- 150 a year, one for each robot.
- This part ends a robot's rotation both ways. It hangs from the turret and meets a fixed block on the base.
- Datum: the waist axis and the turret's underside.
- Turret: a slot 50.1 mm wide, its floor 11 mm above the underside, with 10 mm of wall depth. Two M16 threads lie in it at radii 214 and 242 mm.
- Fixed block: 40 mm wide, radius 205 to 275 mm, from 70 mm below the underside to 10 mm above.
- First touch comes 162° either way from the position opposite the block, through bought buffers 36 mm in diameter and 25 mm high, each on an M8 stud 11 mm long.
- The base's top passes 74 mm below the underside; inside a radius of 194 mm it rises to 4 mm below.
- An 8 mm gauge pin passes radially, 16 mm beside the middle and 13 mm below the underside, to zero the axis.
- Load: 4.4 kN m about the waist.

At 228 mm radius the blow is 4,407 / 0.228 = 19 kN. Screws alone would have to hold that by friction, so the dog fits the slot and pushes on its wall: 19,300 / (10 × 60) = 32 MPa.

It is a plain C45 block, 60 x 50 x 55 mm, sawn from bright flat bar. The bar's drawn faces are true enough to fit the slot, which leaves only drilling, tapping and reaming in a jig. Bending where it leaves the slot is about 20 MPa.

Its 50 mm width and the two buffers set the first touch: 228 × sin 18° = 70 mm, which is half the dog, one buffer and half the block. The buffers screw in 25 mm below the turret's underside, well within the block's height. Two 17.5 mm through holes take M16 screws from below, whose heads stay clear of the base. The 8 mm gauge hole runs right through, between the screw holes and the side.

The model, in CadQuery:

```python
"""Waist dog. X away from the waist axis, from the dog's middle, 228 mm out; Z up from the turret's underside."""

import math
import cadquery as cq

PITCH = {3: 0.5, 4: 0.7, 5: 0.8, 6: 1, 8: 1.25, 10: 1.5, 12: 1.75, 16: 2, 20: 2.5}
TAP_DRILL = {3: 2.5, 4: 3.3, 5: 4.2, 6: 5, 8: 6.8, 10: 8.5, 12: 10.2, 16: 14, 20: 17.5}
CLEARANCE = {3: 3.4, 4: 4.5, 5: 5.5, 6: 6.6, 8: 9, 10: 11, 12: 13.5, 16: 17.5, 20: 22}
POINT = math.tan(math.radians(20))
ZERO_PIN = 8  # at the waist's zero this gauge pin joins a hole in the dog and one in the base


def tapped(d, depth):
    """A blind tapped hole with its drill point, from the origin down along -Y."""
    pilot, deep = TAP_DRILL[d], depth + 2.5 * PITCH[d]
    tip = deep + POINT * pilot / 2
    return (
        cq.Workplane("XY")
        .polyline([(0, 0), (d / 2, 0), (d / 2, -depth), (pilot / 2, -depth), (pilot / 2, -deep), (0, -tip)])
        .close()
        .revolve(360, (0, 0, 0), (0, 1, 0))
    )


KEY_DEEP = 10
WAIST_ZERO_AT = (16, -13)  # beside the dog's middle, and below the turret's underside
DOG_L, DOG_W, DOG_LOW = 60, 50, -44
DOG_H = KEY_DEEP + 1 - DOG_LOW

DOG_HOLES = (
    cq.Workplane("XY", origin=(0, 0, DOG_LOW))
    .pushPoints([(i * 14, 0) for i in (-1, 1)])
    .circle(CLEARANCE[16] / 2)
    .extrude(DOG_H)
)
DOG_BUFFER_THREAD = tapped(8, 13).translate((0, DOG_W / 2, -25))
DOG_ZERO = cq.Workplane("YZ").center(*WAIST_ZERO_AT).circle(ZERO_PIN / 2).extrude(DOG_L / 2, both=True)

dog = (
    cq.Workplane("XY", origin=(0, 0, DOG_LOW))
    .rect(DOG_L, DOG_W)
    .extrude(DOG_H)
    .cut(DOG_HOLES)
    .cut(DOG_BUFFER_THREAD)
    .cut(DOG_BUFFER_THREAD.mirror("XZ"))
    .cut(DOG_ZERO)
)

result = dog
```
